- Carries two folding blades on a drone's motor.
- Datum: the motor's flat top, on the shaft's axis. The 5 mm shaft stands 4 mm above it. Two M3 threads lie at x = ±6.
- The blades pivot at x = ±22. Each root is 4.5 mm thick with a round end of 9 mm radius and a 6 mm bushed eye, and has a 0.5 mm washer above and below.
- A 2 mm cap plate closes over both roots, with a 6 mm hole at each pivot. An M3 screw with a 9 mm washer at each pivot draws it down.
- The blades swing back about 90° either way for packing.
- At 6,300 rpm each blade, about 17 g with its centre 103 mm out, pulls with 760 N.
- The propeller must run true, since vibration spoils survey images.
- Outdoor use, rain.
- 600 a year.

Running true decides the process. I mill the hub from 6061-T6 and cut the shaft bore, the posts and the seats for the roots in one set-up, so that their places do not depend on re-clamping.

The base is 4 mm thick and 60 mm long. A central block rises 5.5 mm from it: one root and two washers. The cap therefore lies level on block and roots. The block ends 12.5 mm from the shaft, 0.5 mm clear of each root.

The pivots are posts of 5.95 mm, part of the hub and tapped M3. They stand 1.5 mm above the block and enter the cap, which supports their tips. Even without the cap, 760 N at mid-height gives 2.1 N m, about 108 MPa at a post's foot against a yield near 275.

The shaft bore is 5.05 mm, and two 3.2 mm holes take the screws into the motor.

The model, in CadQuery:

```python
"""Hub."""

import cadquery as cq

SHAFT_D = 5
PROP_PCD = 12
HUB_L = 60
HUB_W = 20
HUB_T = 4
BLADE_PIVOT, HUB_BLOCK_L = 22, 25
ROOT_T = 4.5
HUB_POST_D = 5.95
WASHER_T = 0.5
POST_PILOT = 1.5
HUB_GAP = ROOT_T + 2 * WASHER_T

END_R = HUB_L / 2 - BLADE_PIVOT
PIVOTS = [(s * BLADE_PIVOT, 0) for s in (1, -1)]
PROP_SCREWS = [(s * PROP_PCD / 2, 0) for s in (1, -1)]

base = (
    cq.Workplane("XY")
    .moveTo(-HUB_BLOCK_L / 2, -HUB_W / 2)
    .lineTo(HUB_BLOCK_L / 2, -HUB_W / 2)
    .lineTo(BLADE_PIVOT, -END_R)
    .threePointArc((HUB_L / 2, 0), (BLADE_PIVOT, END_R))
    .lineTo(HUB_BLOCK_L / 2, HUB_W / 2)
    .lineTo(-HUB_BLOCK_L / 2, HUB_W / 2)
    .lineTo(-BLADE_PIVOT, END_R)
    .threePointArc((-HUB_L / 2, 0), (-BLADE_PIVOT, -END_R))
    .close()
    .extrude(HUB_T)
)
block = cq.Workplane("XY").rect(HUB_BLOCK_L, HUB_W).extrude(HUB_T + HUB_GAP)
posts = (
    cq.Workplane("XY", origin=(0, 0, HUB_T))
    .pushPoints(PIVOTS)
    .circle(HUB_POST_D / 2)
    .extrude(HUB_GAP + POST_PILOT)
)

result = (
    base.union(block)
    .union(posts)
    .faces(">Z")
    .workplane(origin=(0, 0, 0))
    .tag("top")
    .pushPoints(PIVOTS)
    .hole(3)
    .workplaneFromTagged("top")
    .hole(SHAFT_D + 0.05)
    .workplaneFromTagged("top")
    .pushPoints(PROP_SCREWS)
    .hole(3.2)
)
```
